This part carries everything in a small indoor solar toy van; we need 20,000 a year. Datum in mm: centreline x 0, card nose y 0, ground z 0.

Card body: inside faces x ±18.5, y 0.5 and 86.5; its side flanges, 0.5 thick, line the back down to z 17.3. Holes: 4.22 in the nose (x ±11.5, z 19.2), 4.02 in the tail (z 15.2); in each side at z 12.4, 3.52 at y 4.4 and an 11.92×3.52 oval at y 42.8. The windscreen's foot, 33×0.5, tucks behind the panel to z 22.6.

Panel 34×24×3: centre y 13.8, underside z 21.5, lead down at x 12.5, y 21, 50 N hand load. Axles 2 across: y 11 and 74.5, z 12.25. Motor 7×14: x −14 to 0, y 62.3, z 19. Gear on 1.5 journals: y 68.14, z 15.63, shoulders x 2.1 and 7.5. Cell 16×6.8: y 21.2, underside z 11, solder tabs 2.5 wide toward −x. Board 27×16: y 45.5, top z 18, two screws at x ±10, y 49. A floor with bumpers closes the underside, on two snap hooks at y 40 and five screws: x ±10 at y 4.8 and 81.7, and x −7.5 at y 69.8. Its foam pad presses the motor up. All screws are 1.7×5 tapping.

So many things must sit true to each other that one moulding should hold them all. I make it an ABS shell with 1 mm walls, open below, so that the motor, gear, axles, cell and board all drop in from one side.

The axles lie in round-topped slots 2.1 wide, with pads that lengthen each bearing to 1.7. At 50 N a front journal sees about 24 / (1.7 x 2) = 7 MPa. Two saddles hold the motor, and two slotted blocks 1.6 thick carry the gear, with chamfers that lead it in between them.

The nose and tail studs are domed, 4.6 and 4.4 across, so their rims button the card down. The mould parts through them, and the end walls are drafted both ways from there. Pegs on the sides need two slides. Behind the panel a 0.8 ledge locates it and leaves room for the windscreen's foot.

The part in FreeCAD (millimetres):

```python
"""Chassis."""

import FreeCAD as App
import Part
from FreeCAD import Vector
from math import asin, cos, radians, sin, tan

CARD = 0.5
WHEEL_D = 24.5
AXLE_Z = WHEEL_D / 2
FRONT_Y, REAR_Y = 11, 74.5
AXLE_D = 2
AXLE_PLAY, END_FLOAT = 0.1, 0.4
HALF_W = 19
BONNET_Z = 24
BACK_Y = 87
STUD_RING = 0.15
WALL, DRAFT, RIB_DRAFT = 1, 1, 0.5
CHASSIS_HALF, NOSE_Y, TAIL_Y = HALF_W - CARD, CARD, BACK_Y - 2 * CARD
BASE_Z, SEAM_Z, DECK_Z, CORNER_R = 10, 12.8, BONNET_Z, 0.6
CEILING_Z, FLOOR_Z = DECK_Z - WALL, BASE_Z + WALL
LAMP_D, LAMP_X, LAMP_Z, LAMP_DOME = 4.6, 11.5, 19.2, 1.5
GRILLE_W, GRILLE_PROUD, GRILLE_R, RIM_R = 10, 0.5, 0.5, 0.3
STUD_D, STUD_Y, OVAL_L, OVAL_Y, STUD_Z, STUD_PROUD = 3.6, 4.4, 12, 42.8, 12.4, 0.5
TAIL_STUD_D, TAIL_STUD_Z, TAIL_STUD_DOME = 4.4, 15.2, 1
PANEL_W = 34
PANEL_L = 24
PANEL_Z = 21.5
PANEL_Y = 13.8
RECESS_W, RECESS_L = PANEL_W + 1, PANEL_L + 0.6
FOOT_SLOT, LEDGE_H = 2.2, 0.8  # room behind the panel for the windscreen's foot, over a ledge that locates the panel
BAY_Z, BAY_END = PANEL_Z - WALL, PANEL_Y + RECESS_L / 2 + FOOT_SLOT + WALL  # ceiling under the bonnet
LEAD_WINDOW_X, LEAD_WINDOW_Y, LEAD_WINDOW = 12.5, 21, 6
JOURNAL_L, JOURNAL_PAD_W = 1.7, 5
WALL_CUT = 1.6  # how far the floor's end walls reach in
RIB, RIB_L, ROOT_R = 0.9, 3, 0.25
BOSS_D, BOSS_H, PILOT_D = 3.6, 5, 1.35
GUIDE_X, GUIDE_YS, GUIDE_H = -14, (42, 50), 4  # ribs that keep the motor lead by the wall
FIT = 0.1  # between floor and chassis
HOOK_Y = 40
HOOK_W = 4
HOOK_Z = 18
HOOK_NOSE = 1.8
HOOK_PLAY = 0.2
SCREW_D = 1.7
CORNER_SCREW_X, CORNER_SCREW_IN = 10, 4.3  # two screws behind each bumper
HEEL_L, HEEL_W = 4.6, 1.2  # ribs of floor and chassis that butt behind each of them, and take a pull on the bumper
ENDS = ((NOSE_Y, 1, BAY_Z - BOSS_H), (TAIL_Y, -1, CEILING_Z - BOSS_H))  # y of the end wall, the way inward, end of its bosses
PINION_TEETH, COUNTER_TEETH, AXLE_TEETH, FIRST_MODULE, SECOND_MODULE = 8, 37, 28, 0.3, 0.4
FIRST_CENTRES, SECOND_CENTRES = FIRST_MODULE * (PINION_TEETH + COUNTER_TEETH) / 2, SECOND_MODULE * (PINION_TEETH + AXLE_TEETH) / 2
TRAIN_RISE, MOTOR_RISE = 28, 30  # from the axle up to the countershaft, and on to the motor
COUNTER_Y, COUNTER_Z = REAR_Y - SECOND_CENTRES * cos(radians(TRAIN_RISE)), AXLE_Z + SECOND_CENTRES * sin(radians(TRAIN_RISE))
MOTOR_Y, MOTOR_Z = COUNTER_Y - FIRST_CENTRES * cos(radians(MOTOR_RISE)), COUNTER_Z + FIRST_CENTRES * sin(radians(MOTOR_RISE))
MOTOR_D = 7
MOTOR_L = 14
PINION_X = 0.8
PINION_HUB_L = 4
PINION_W = 3
COUNTER_WHEEL_W = 1.6
THRUST_L = 0.4
COUNTER_L = PINION_W + COUNTER_WHEEL_W + 2 * THRUST_L  # over its thrust faces
COUNTER_WHEEL_X = PINION_X + PINION_HUB_L + PINION_W / 2
COUNTER_X = COUNTER_WHEEL_X - PINION_W / 2  # middle of the compound gear
STUB_D, STUB_L, STUB_PLAY = 1.5, 2, 0.1  # the compound gear's own journals
BLOCK_T, BLOCK_W, BLOCK_LEAD = 1.6, 3.8, 0.5  # their bearings
BLOCK_XS = [COUNTER_X + side * (COUNTER_L + END_FLOAT + BLOCK_T) / 2 for side in (-1, 1)]
BLOCK_Z = COUNTER_Z - STUB_D / 2 - STUB_PLAY
SADDLE_XS, SADDLE_W = (-2.5, -12.5), 10
SADDLE_Z, MOTOR_STOP_Z = MOTOR_Z - 1, MOTOR_Z + 2.2
MOTOR_PAD_X = sum(SADDLE_XS) / 2
GEAR_SCREW_Y = 69.8  # a fifth screw takes the push of the motor's pad, and keeps the floor shut on the gears' bearings
FLOOR_SCREWS = [*((side * CORNER_SCREW_X, y + way * CORNER_SCREW_IN, z) for y, way, z in ENDS for side in (-1, 1)),
                (MOTOR_PAD_X, GEAR_SCREW_Y, CEILING_Z - BOSS_H)]  # x, y, end of the boss
CELL_D = 16
CELL_Y = 21.2
POCKET_H = 7
KEY_H = 5
CELL_TAB_W = 2.5
BOARD_Y = 45.5
BOARD_Z = CEILING_Z - BOSS_H
BOARD_HOLES = ((-10, 3.5), (10, 3.5))  # from the board's middle
SIDES = (-1, 1)

MIDDLE_Y, CHASSIS_L = (NOSE_Y + TAIL_Y) / 2, TAIL_Y - NOSE_Y


def rectangle(x, y, z, width, length):
    """A wire about (x, y) at z."""
    a, b = width / 2, length / 2
    return Part.makePolygon([Vector(x + i * a, y + j * b, z) for i, j in ((-1, -1), (1, -1), (1, 1), (-1, 1), (-1, -1))])


def rounded_rectangle(x, y, z, width, length, r):
    """A wire about (x, y) at z, with corners of radius r."""
    a, b = width / 2 - r, length / 2 - r
    centres = [Vector(x + i * a, y + j * b, z) for i, j in ((1, 1), (-1, 1), (-1, -1), (1, -1))]
    edges = []
    for i, centre in enumerate(centres):
        out = Vector(*((0, r, 0), (-r, 0, 0), (0, -r, 0), (r, 0, 0))[i])
        edges.append(Part.makeCircle(r, centre, Vector(0, 0, 1), 90 * i, 90 * i + 90))
        edges.append(Part.LineSegment(centre + out, centres[(i + 1) % 4] + out).toShape())
    return Part.Wire(edges)


def rib(x, y, z, width, length, height):
    """From its free end at z up to its root, where the draft makes it thickest."""
    grow = 2 * height * tan(radians(RIB_DRAFT))
    return Part.makeLoft([rectangle(x, y, z, width, length),
                          rectangle(x, y, z + height, width + grow, length + grow)], True, True)


def across(points, half_width):
    """A prism along x with its section in (y, z)."""
    corners = [Vector(-half_width, y, z) for y, z in points]
    return Part.Face(Part.makePolygon(corners + corners[:1])).extrude(Vector(2 * half_width, 0, 0))


def domed_stud(d, dome):
    """Along z: a neck through the card, then a dome whose rim buttons the flap down."""
    neck, rim, top = d / 2 - STUD_RING, CARD + 2 * STUD_RING, CARD + dome
    r = ((d / 2) ** 2 + (top - rim) ** 2) / (2 * (top - rim))
    half = asin(d / 2 / r) / 2
    outline = Part.makePolygon([Vector(0, 0, top), Vector(0, 0, -WALL), Vector(neck, 0, -WALL), Vector(neck, 0, CARD), Vector(d / 2, 0, rim)])
    arc = Part.Arc(Vector(d / 2, 0, rim), Vector(r * sin(half), 0, top - r + r * cos(half)), Vector(0, 0, top)).toShape()
    return Part.Face(Part.Wire(outline.Edges + [arc])).revolve(Vector(0, 0, 0), Vector(0, 0, 1), 360)


def open_slot(y, z, width, mouth_z, lead, x, length):
    """In (y, z): a round-topped slot about (y, z), flared where it opens downward; it runs from x along +x."""
    r = width / 2
    arc = Part.Arc(Vector(x, y - r, z), Vector(x, y, z + r), Vector(x, y + r, z)).toShape()
    mouth = Part.makePolygon([Vector(x, y + r, z), Vector(x, y + r, mouth_z + lead), Vector(x, y + r + lead, mouth_z),
                              Vector(x, y - r - lead, mouth_z), Vector(x, y - r, mouth_z + lead), Vector(x, y - r, z)])
    return Part.Face(Part.Wire([arc] + mouth.Edges)).extrude(Vector(length, 0, 0))


def roots(shape, added, z):
    """Where the ribs or bosses just added meet the wall at z."""
    tops = [e.CenterOfMass for s in added for e in s.Edges if abs(e.CenterOfMass.z - z) < 0.01]
    return [e for e in shape.Edges if any((e.CenterOfMass - top).Length < 0.01 for top in tops)]


def end_face(y, z, way, foot=BASE_Z):
    """In (y, z), from the deck down: a face that looks along way and stands furthest out at (y, z)."""
    return [(y - way * abs(height - z) * tan(radians(RIB_DRAFT)), height) for height in (DECK_Z, z, foot)]


def grille():
    block = across([*end_face(-GRILLE_PROUD, LAMP_Z, -1, SEAM_Z), (NOSE_Y + 0.5, SEAM_Z), (NOSE_Y + 0.5, DECK_Z)], GRILLE_W / 2)
    block = block.makeFillet(0.9, [e for e in block.Edges if e.CenterOfMass.z > DECK_Z - 0.01 and e.CenterOfMass.y < 0])
    return block.makeFillet(GRILLE_R, [e for e in block.Edges if abs(e.CenterOfMass.x) > GRILLE_W / 2 - 0.01
                                       and e.CenterOfMass.y < NOSE_Y + 0.49 and e.CenterOfMass.z > SEAM_Z + 0.1])


def chassis_room():
    # The inside of the shell
    width, length = 2 * (CHASSIS_HALF - WALL), CHASSIS_L - 2 * WALL
    inset = (CEILING_Z - BASE_Z) * tan(radians(DRAFT))
    room = Part.makeLoft([rounded_rectangle(0, MIDDLE_Y, BASE_Z, width, length, 1),
                          rounded_rectangle(0, MIDDLE_Y, CEILING_Z, width - 2 * inset, length - 2 * inset, 1 - inset)], True, True)
    return room.makeFillet(0.4, [e for e in room.Edges if e.CenterOfMass.z > CEILING_Z - 0.01])


# Shell, open below; slides form its sides, and its ends are drafted both ways from their studs, where the mould parts
chassis = Part.Face(rounded_rectangle(0, MIDDLE_Y, BASE_Z, 2 * CHASSIS_HALF, CHASSIS_L, CORNER_R)).extrude(Vector(0, 0, DECK_Z - BASE_Z))
chassis = chassis.makeFillet(RIM_R, [e for e in chassis.Edges if e.CenterOfMass.z > DECK_Z - 0.01])
chassis = chassis.common(across(end_face(NOSE_Y, LAMP_Z, -1) + end_face(TAIL_Y, TAIL_STUD_Z, 1)[::-1], HALF_W))
chassis = chassis.cut(chassis_room())
# Bonnet recess with a rounded rim, the slot for the windscreen's foot, and a window for the panel's lead
bay_w = 2 * CHASSIS_HALF - WALL
chassis = chassis.fuse(Part.makeBox(bay_w, BAY_END - NOSE_Y - WALL / 2, CEILING_Z - BAY_Z + 0.5,
                                    Vector(-bay_w / 2, NOSE_Y + WALL / 2, BAY_Z))).removeSplitter()
recess_y, recess_l = PANEL_Y + FOOT_SLOT / 2, RECESS_L + FOOT_SLOT
inset = (DECK_Z - PANEL_Z) * tan(radians(DRAFT))
chassis = chassis.cut(Part.makeLoft([rounded_rectangle(0, recess_y, PANEL_Z, RECESS_W - 2 * inset, recess_l - 2 * inset, 0.4 - inset),
                                     rounded_rectangle(0, recess_y, DECK_Z, RECESS_W, recess_l, 0.4)], True, True))
chassis = chassis.makeFillet(RIM_R, [e for e in chassis.Edges if e.CenterOfMass.z > DECK_Z - 0.01
                                     and abs(e.CenterOfMass.x) < RECESS_W / 2 + 0.01
                                     and abs(e.CenterOfMass.y - recess_y) < recess_l / 2 + 0.01])
ledge_w = RECESS_W + WALL / 2
chassis = chassis.fuse(Part.makeBox(ledge_w, FOOT_SLOT + WALL / 2, LEDGE_H,
                                    Vector(-ledge_w / 2, PANEL_Y + RECESS_L / 2, PANEL_Z))).removeSplitter()
chassis = chassis.cut(Part.Face(rounded_rectangle(LEAD_WINDOW_X, LEAD_WINDOW_Y, BAY_Z, LEAD_WINDOW, LEAD_WINDOW, 1)).extrude(Vector(0, 0, WALL)))
# The end walls stop at the seam, on the floor's
for y in (NOSE_Y, TAIL_Y):
    chassis = chassis.cut(Part.makeBox(2 * HALF_W, 2 * WALL_CUT, SEAM_Z, Vector(-HALF_W, y - WALL_CUT, 0)))
# Grille, headlamps and tail stud
chassis = chassis.fuse(grille()).removeSplitter()
lamp = domed_stud(LAMP_D, LAMP_DOME).rotated(Vector(0, 0, 0), Vector(1, 0, 0), 90)
tail_stud = domed_stud(TAIL_STUD_D, TAIL_STUD_DOME).rotated(Vector(0, 0, 0), Vector(1, 0, 0), -90)
studs = [lamp.translated(Vector(side * LAMP_X, NOSE_Y, LAMP_Z)) for side in SIDES]
studs.append(tail_stud.translated(Vector(0, TAIL_Y + CARD, TAIL_STUD_Z)))
chassis = chassis.multiFuse(studs).removeSplitter()
# Round and oval side studs: pegs, on which the flaps and tabs keep the card's sides
pegs = []
for side in SIDES:
    x = side * CHASSIS_HALF
    pegs.append(Part.makeCylinder(STUD_D / 2, CARD + STUD_PROUD, Vector(x, STUD_Y, STUD_Z), Vector(side, 0, 0)))
    oval = Part.Ellipse(Vector(x, OVAL_Y + OVAL_L / 2, STUD_Z), Vector(x, OVAL_Y, STUD_Z + STUD_D / 2), Vector(x, OVAL_Y, STUD_Z))
    pegs.append(Part.Face(Part.Wire([oval.toShape()])).extrude(Vector(side * (CARD + STUD_PROUD), 0, 0)))
chassis = chassis.multiFuse(pegs).removeSplitter()
chassis = chassis.makeFillet(0.45, [e for e in chassis.Edges if abs(e.CenterOfMass.x) > CHASSIS_HALF + CARD + STUD_PROUD - 0.01])

# Axle journals: pads behind the side walls, slotted from below; the car's weight keeps each axle in its slots' crowns
for y, ceiling in ((FRONT_Y, BAY_Z), (REAR_Y, CEILING_Z)):
    pads = [rib(side * (CHASSIS_HALF - JOURNAL_L + WALL / 2), y, FLOOR_Z, WALL, JOURNAL_PAD_W, ceiling - FLOOR_Z) for side in SIDES]
    chassis = chassis.multiFuse(pads).removeSplitter()
    chassis = chassis.cut(open_slot(y, AXLE_Z - AXLE_PLAY / 2, AXLE_D + AXLE_PLAY, BASE_Z, 0.3, -HALF_W, 2 * HALF_W))
# Windows for the floor's hooks, which are pressed in through them to open it
chassis = chassis.cut(Part.makeBox(2 * HALF_W, HOOK_W + 0.6, HOOK_NOSE + 3 * HOOK_PLAY,
                                   Vector(-HALF_W, HOOK_Y - (HOOK_W + 0.6) / 2, HOOK_Z - HOOK_PLAY)))

# Motor saddles and the compound gear's bearing blocks
saddles = [rib(x, MOTOR_Y, SADDLE_Z, WALL, SADDLE_W, CEILING_Z - SADDLE_Z) for x in SADDLE_XS]
blocks = [rib(x, COUNTER_Y, BLOCK_Z, BLOCK_T, BLOCK_W, CEILING_Z - BLOCK_Z) for x in BLOCK_XS]
chassis = chassis.multiFuse(saddles + blocks).removeSplitter()
chassis = chassis.makeFillet(ROOT_R, roots(chassis, blocks, CEILING_Z))
chassis = chassis.makeChamfer(BLOCK_LEAD, [e for e in chassis.Edges if abs(e.CenterOfMass.z - BLOCK_Z) < 0.01
                                           and abs(e.CenterOfMass.y - COUNTER_Y) < 0.01
                                           and abs(abs(e.CenterOfMass.x - COUNTER_X) - (COUNTER_L + END_FLOAT) / 2) < 0.01])  # leads the gear in between them
# Motor and gear lie in the crowns of their slots: the pad presses the one there, and the drive the other
chassis = chassis.cut(open_slot(MOTOR_Y, MOTOR_Z - FIT / 2, MOTOR_D + FIT, SADDLE_Z, 0.3, -MOTOR_L, MOTOR_L))
reach = COUNTER_L / 2 + STUB_L
chassis = chassis.cut(open_slot(COUNTER_Y, COUNTER_Z - STUB_PLAY / 2, STUB_D + STUB_PLAY, BLOCK_Z, 0.3, COUNTER_X - reach, 2 * reach))
# The motor's end stops
stops = [rib((side * (MOTOR_L + END_FLOAT + RIB) - MOTOR_L) / 2, MOTOR_Y, MOTOR_STOP_Z, RIB, RIB_L, CEILING_Z - MOTOR_STOP_Z) for side in SIDES]
chassis = chassis.multiFuse(stops).removeSplitter()

# Cell pocket with its lead-in, two keys for the cell's tab, and guides for the motor's lead
pocket_rib = rib(CELL_D / 2 + 2 * FIT + RIB / 2, CELL_Y, BAY_Z - POCKET_H, RIB, RIB_L, POCKET_H)
pocket = [pocket_rib.rotated(Vector(0, CELL_Y, 0), Vector(0, 0, 1), angle) for angle in (45, 135, 225, 315)]
chassis = chassis.multiFuse(pocket).removeSplitter()
chassis = chassis.makeFillet(ROOT_R, roots(chassis, pocket, BAY_Z))
chassis = chassis.cut(Part.makeCone(CELL_D / 2 + 0.6, CELL_D / 2, 1, Vector(0, CELL_Y, BAY_Z - POCKET_H)))
keys = [rib(-(CELL_D + RIB_L) / 2 - 2 * FIT, CELL_Y + side * ((CELL_TAB_W + RIB) / 2 + FIT), BAY_Z - KEY_H, RIB_L, RIB, KEY_H) for side in SIDES]
guides = [rib(GUIDE_X, y, CEILING_Z - GUIDE_H, RIB, RIB_L, GUIDE_H) for y in GUIDE_YS]
chassis = chassis.multiFuse(keys + guides).removeSplitter()
chassis = chassis.makeFillet(ROOT_R, roots(chassis, guides, CEILING_Z))
# Screw bosses for floor and board; a heel rib ties each of the corner ones to its end wall
bosses = [*FLOOR_SCREWS, *((x, BOARD_Y + y, BOARD_Z) for x, y in BOARD_HOLES)]
for x, y, z in bosses:
    boss = Part.makeCone(BOSS_D / 2, BOSS_D / 2 + BOSS_H * tan(radians(RIB_DRAFT)), BOSS_H, Vector(x, y, z))
    chassis = chassis.fuse(boss).removeSplitter()
    chassis = chassis.makeFillet(ROOT_R, roots(chassis, [boss], z + BOSS_H))
for y, way, z in ENDS:
    reach = CORNER_SCREW_IN + HEEL_L
    heels = [rib(side * CORNER_SCREW_X, y + way * (reach + WALL / 2) / 2, z, HEEL_W, reach - WALL / 2, BOSS_H) for side in SIDES]
    chassis = chassis.multiFuse(heels).removeSplitter()
for x, y, z in bosses:
    chassis = chassis.cut(Part.makeCone(PILOT_D / 2, PILOT_D / 2 - BOSS_H * tan(radians(0.6)), BOSS_H, Vector(x, y, z)))
    chassis = chassis.cut(Part.makeCone(SCREW_D / 2 + 0.05, PILOT_D / 2 - 0.05, 0.5, Vector(x, y, z)))

result = chassis
Part.show(result)
```
